- Closes the back of a 445 mm wide instrument case and carries its mains parts.
- Datum: case's left face seen from the front (x), bench (z). Outer face 572 mm behind the front datum.
- Side panels, 1.5 mm thick: screws at z 110 and 302, 13 mm ahead of the outer face. Floor top at z 12: screws from below at x 257.5 and 425, also 13 mm ahead. The lid's underside is at z 400.5.
- Two supplies, 115 × 215 mm, 0.8 kg each, centred at x 75 and 210, z 150; M3 pattern 50 × 150.
- 80 mm fan at (385, 332), hole pitch 71.5.
- Mains inlet at (397, 70), body 27 × 47, screws 40 apart. USB socket at (405, 140), body 15 × 14, screws 28 apart. M5 earth stud at (369, 115).
- Air: at least 5,000 mm² in and 2,500 mm² out; no slot wider than 5 mm or above a supply.
- 400 a year.

The panel is a shallow tray in 1.5 mm steel: 20 mm flanges forward at both sides and a foot along the floor. The flanges stiffen it and bring pressed-in M3 nuts to where the case screws arrive. Steel also gives the earth stud a sound bond, with paint masked there and at the screws.

Air enters low, through 41 slots of 50 × 4 mm, about 8,000 mm². They lie below the supplies and in a column beside them, so nothing can drip through a slot onto a supply. It leaves through ten 5 mm slots cut to the fan's circle, about 3,000 mm².

The cut-outs for inlet and socket are 0.6 mm larger than the bodies. Laser cutting makes every opening in one setting, which suits a panel with so many different holes, and the folds need only standard tools.

CAD program (FreeCAD, mm):

```python
"""Compartment rear panel."""

import math
import FreeCAD as App
import Part
from FreeCAD import Vector

SHEET, PLATE = 1.5, 2  # the two sheet gauges; the inside bend radius is one thickness
M3_CLEAR = 3.4
CLINCH_D = 4.2  # the hole of a self-clinching M3 nut; every thread in sheet is such a nut


def row(first, pitch, count):
    return [first + pitch * k for k in range(count)]


def block(x0, x1, y0, y1, z0, z1, radius, middle):
    """A box whose back edges centred at height middle are rounded."""
    box = Part.makeBox(x1 - x0, y1 - y0, z1 - z0, Vector(x0, y0, z0))
    edges = [e for e in box.Edges
             if abs(e.CenterOfMass.y - y1) < 0.01 and abs(e.CenterOfMass.z - middle) < 0.01]
    return box.makeFillet(radius, edges)


def drill(x, z, d):
    """A hole through the back sheet."""
    return Part.makeCylinder(d / 2, SHEET + 1, Vector(x, OVEN_D - SHEET - 0.5, z), Vector(0, 1, 0))


def slot(x, z, length, width):
    """A round-ended slot along x through the back sheet."""
    r = width / 2
    a = length / 2 - r
    y = OVEN_D - SHEET - 0.5
    wire = Part.Wire([
        Part.LineSegment(Vector(x - a, y, z - r), Vector(x + a, y, z - r)).toShape(),
        Part.Arc(Vector(x + a, y, z - r), Vector(x + a + r, y, z), Vector(x + a, y, z + r)).toShape(),
        Part.LineSegment(Vector(x + a, y, z + r), Vector(x - a, y, z + r)).toShape(),
        Part.Arc(Vector(x - a, y, z + r), Vector(x - a - r, y, z), Vector(x - a, y, z - r)).toShape(),
    ])
    return Part.Face(wire).extrude(Vector(0, SHEET + 1, 0))


def window(x, z, length, width, radius=1):
    y = OVEN_D - SHEET - 0.5
    box = Part.makeBox(length, SHEET + 1, width, Vector(x - length / 2, y, z - width / 2))
    middle = y + (SHEET + 1) / 2
    return box.makeFillet(radius, [e for e in box.Edges if abs(e.CenterOfMass.y - middle) < 0.01])


FAN_PITCH = 71.5
EARTH_STUD_D = 5
OVEN_W, OVEN_D = 445, 572
FOOT_H, CASE_H = 10, 402
FLANGE = 20
VENT, VENT_PITCH, GRILLE_W = (50, 4), 7, 5  # the slots of the air inlets, and those of a fan's grille

# Supplies, fan and earth lug inside the rear panel; mains inlet and USB socket outside it
supplies = [(x, FOOT_H + 140) for x in row(75, 135, 2)]
fan = (OVEN_W - 60, CASE_H - 70)
lug = (OVEN_W - 76, FOOT_H + 105)
inlet = (OVEN_W - 48, FOOT_H + 60)
usb = (OVEN_W - 40, FOOT_H + 130)

floor = FOOT_H + PLATE
front, inside = OVEN_D - FLANGE, OVEN_D - SHEET

# Back sheet with its side flanges
bottom, top = floor + 6, CASE_H - 2
middle = (bottom + top) / 2
back = block(SHEET, OVEN_W - SHEET, front, OVEN_D, bottom, top, 2 * SHEET, middle)
back = back.cut(block(2 * SHEET, OVEN_W - 2 * SHEET, front - 1, inside, bottom - 1, top + 1, SHEET, middle))

# Foot
foot = block(9, OVEN_W - 9, front, OVEN_D, floor, floor + 30, 2 * SHEET, floor)
foot = foot.cut(block(8, OVEN_W - 8, front - 1, inside, floor + SHEET, floor + 31, SHEET, floor + SHEET))

panel = back.fuse(foot).removeSplitter()

cuts = []

# Nuts of the upright screws, in the side flanges
for z in (FOOT_H + 100, CASE_H - 100):
    for x in (SHEET - 0.5, OVEN_W - 2 * SHEET - 0.5):
        cuts.append(Part.makeCylinder(CLINCH_D / 2, SHEET + 1, Vector(x, OVEN_D - 13, z), Vector(1, 0, 0)))

# Hold the rear panel's foot on the base.
for x in (OVEN_W / 2 + 35, OVEN_W - 20):
    cuts.append(Part.makeCylinder(CLINCH_D / 2, SHEET + 1, Vector(x, OVEN_D - 13, floor - 0.5)))

# Nuts of the mains inlet and the USB socket
for (x, z), reach in ((inlet, 20), (usb, 14)):
    cuts += [drill(x - reach, z, CLINCH_D), drill(x + reach, z, CLINCH_D)]

# Supply and fan screws
for x, z in supplies:
    cuts += [drill(x + dx, z + dz, M3_CLEAR) for dx in (-25, 25) for dz in (-75, 75)]
for dx in (-FAN_PITCH / 2, FAN_PITCH / 2):
    for dz in (-FAN_PITCH / 2, FAN_PITCH / 2):
        cuts.append(drill(fan[0] + dx, fan[1] + dz, M3_CLEAR))

cuts.append(drill(*lug, EARTH_STUD_D))
cuts.append(window(*inlet, 27.6, 47.6))
cuts.append(window(*usb, 15.6, 14.6, 0.5))

# Fan grille
for y in row(-4.5 * VENT_PITCH, VENT_PITCH, 10):
    cuts.append(slot(fan[0], fan[1] + y, 2 * round(math.sqrt(37**2 - y**2)), GRILLE_W))

# Air comes in low, under and beside the supplies, and leaves by the fan at the top: no opening lies over a supply
low = row(FOOT_H + 12, VENT_PITCH, 3)
cuts += [slot(x, z, *VENT) for x in row(48, 58, 7) for z in low]
cuts += [slot(316, z, *VENT) for z in row(low[-1] + VENT_PITCH, VENT_PITCH, 20)]

result = panel.cut(cuts)
Part.show(result)
```
